A swivel castor has to be fixed to the end of a floor grinder's transport arm, and this is the pad it bolts to. Measure from the castor's swivel axis.

The castor's top plate is 108 wide, 132 long and 6 thick. Four M8 x 20 bolts come up through it at ±42 across and ±52 along. The arm ends in an upright plate, 68 wide, whose face lies 87 mm behind the swivel axis. The pad has to be carried from that face alone.

The wheel trails by 68 mm and can point either way, and it pushes up with 1.5 kN. Nuts on top would be hard to reach with the wheel stowed, so the bolts should need one spanner only. Zinc-plated neighbours, wet sites, 120 a year.

With the wheel trailing away from the arm, its push acts 87 + 68 = 155 mm from the only support. That is 232 N m on a neck 68 mm wide. At 15 mm thick the neck's section modulus is 2,550 mm³, so it sees about 91 MPa in S355.

The thickness also settles the bolts. After the castor's 6 mm plate, 14 mm of each M8 bolt is left, and it all finds thread in the pad. The holes are tapped, so there are no nuts to hold.

The outline is 112 mm wide round the castor's plate, then tapers over the last 19 mm to the 68 mm of the arm's plate, where it is welded. The free corners have a 10 mm radius. I laser-cut it from plate and tap it; zinc plating follows when the arm is welded up.

The model, in FreeCAD:

```python
"""Castor pad."""

import math

import FreeCAD as App
import Part
from FreeCAD import Vector

SIDES = (1, -1)


def corners_of(x, y, about=(0, 0)):
    return [(about[0] + i * x, about[1] + j * y) for i in SIDES for j in SIDES]


PLATE_T = 8
SPARE_ROOT = (535, 1022)
CASTOR_Y = 630
CASTOR_BOLTS = corners_of(42, 52)
END_PLATE, PAD_T = (68, 74), 15


def outline(points):
    """A face through corners (x, y) or (x, y, radius)."""
    spots, runs = [Vector(p[0], p[1], 0) for p in points], []
    for k, here in enumerate(spots):
        back, on = (spots[k - 1] - here).normalize(), (spots[(k + 1) % len(spots)] - here).normalize()
        r, half = (points[k][2] if len(points[k]) > 2 else 0), back.getAngle(on) / 2
        reach = r / math.tan(half)
        runs.append((here + back * reach, here + (back + on).normalize() * (r / math.sin(half) - r), here + on * reach) if r else (here,))
    edges = []
    for k, run in enumerate(runs):
        edges.append(Part.LineSegment(runs[k - 1][-1], run[0]).toShape())
        if len(run) == 3:
            edges.append(Part.Arc(*run).toShape())
    return Part.Face(Part.Wire(edges))


def rounds(d, z0, z1, spots=((0, 0),)):
    return [Part.makeCylinder(d / 2, z1 - z0, Vector(x, y, z0)) for x, y in spots]


back = SPARE_ROOT[0] + PLATE_T - CASTOR_Y
pad = outline([(END_PLATE[0] / 2, back), (56, -68, 10), (56, 70, 10), (-56, 70, 10), (-56, -68, 10), (-END_PLATE[0] / 2, back)]).extrude(Vector(0, 0, PAD_T))
pad = pad.cut(rounds(8, 0, PAD_T, CASTOR_BOLTS))

result = pad
Part.show(result)
```
